- Two of these keep the tool plate of an air cylinder from sagging and turning; 40,000 a year.
- Datum: the housing's front face. A bronze bush, 12 mm bore, runs from there 30 mm back; behind it is a 14.2 mm clearance hole.
- With the plate in, the rod's front end rests on the floor of a 12.2 mm recess in the plate, 10 mm ahead of the datum. An M8 bolt reaches 10.3 mm into it.
- The plate moves out 50.5 mm, at up to 500 mm/s. The rod must still fill the bush there.
- With the plate in, nothing may touch a wall 87 mm behind the datum, even when the stop gives by 1.4 mm.
- Side load: 17.5 N, up to 66.5 mm ahead of the bush.
- Play in the bush: 0.03 to 0.06 mm. Greased once.

Length is squeezed from both ends. At 95 mm the rod stops 2 mm short of the wall, and still 0.6 mm short when the stop gives. With the plate out it reaches 4.5 mm past the bush, so the whole bush carries.

Strength is no issue: 17.5 × 66.5 N mm on a 12 mm section gives 7 MPa. Wear and play matter more. I use C45 bright bar, faced and tapped, ground centreless to 11.92 mm, then hard chromed and polished to 11.96 mm.

The front end has an M8 thread 12.5 mm deep, which takes the bolt with room to spare and leaves 2 mm of wall. The rear end has a 0.8 mm chamfer to lead it into the bush; the front has only a 0.3 mm edge break, so a broad face is left to seat on the recess floor.

CAD program (FreeCAD, mm):

```python
"""Guide rod. Drawn as ground, without its chrome.

The front end lies on z = 0, which is 10 mm ahead of the brief's datum with the plate in; z runs to the rear.
"""

import math
import FreeCAD as App
import Part
from FreeCAD import Vector

GUIDE = 12
BODY_L = 87
M8 = (8, 1.25, 6.8)
POINT = 140
BREAK = 0.3
PLATE_GAP = 8
MOUTH = 0.2
ROD_RECESS = 2
GUIDE_PLAY, CHROME = 0.04, 0.02
GUIDE_ROD_SHORT = 2  # the rods stay clear of a wall that the rear face is bolted to, with the bumper squeezed flat
GUIDE_ROD_D, GUIDE_ROD_L, GUIDE_ROD_THREAD, GUIDE_ROD_DRILL = GUIDE - GUIDE_PLAY - 2 * CHROME, ROD_RECESS + PLATE_GAP + BODY_L - GUIDE_ROD_SHORT, 12.5, 15
GUIDE_ROD_LEAD = 0.8


def point_length(d, angle=POINT):
    return d / 2 / math.tan(math.radians(angle / 2))


def sink(d, depth):
    """A flat-bottomed hole."""
    return Part.makeCylinder(d / 2, depth)


def drill(d, depth, angle=POINT):
    """A blind hole that ends in the drill's point."""
    point = Part.makeCone(d / 2, 0, point_length(d, angle), Vector(0, 0, depth))
    return sink(d, depth).fuse(point)


def mouth(d, deep):
    """The chamfer that leads into a hole of diameter d."""
    return Part.makeCone(d / 2 + deep, d / 2, deep)


rod = Part.makeCylinder(GUIDE_ROD_D / 2, GUIDE_ROD_L)
rod = rod.makeChamfer(BREAK, [min(rod.Edges, key=lambda e: e.CenterOfMass.z)])
rod = rod.makeChamfer(GUIDE_ROD_LEAD, [max(rod.Edges, key=lambda e: e.CenterOfMass.z)])
rod = rod.cut(sink(M8[0], GUIDE_ROD_THREAD))
rod = rod.cut(drill(M8[2], GUIDE_ROD_DRILL))
rod = rod.cut(mouth(M8[0], MOUTH))

result = rod.removeSplitter()
Part.show(result)
```
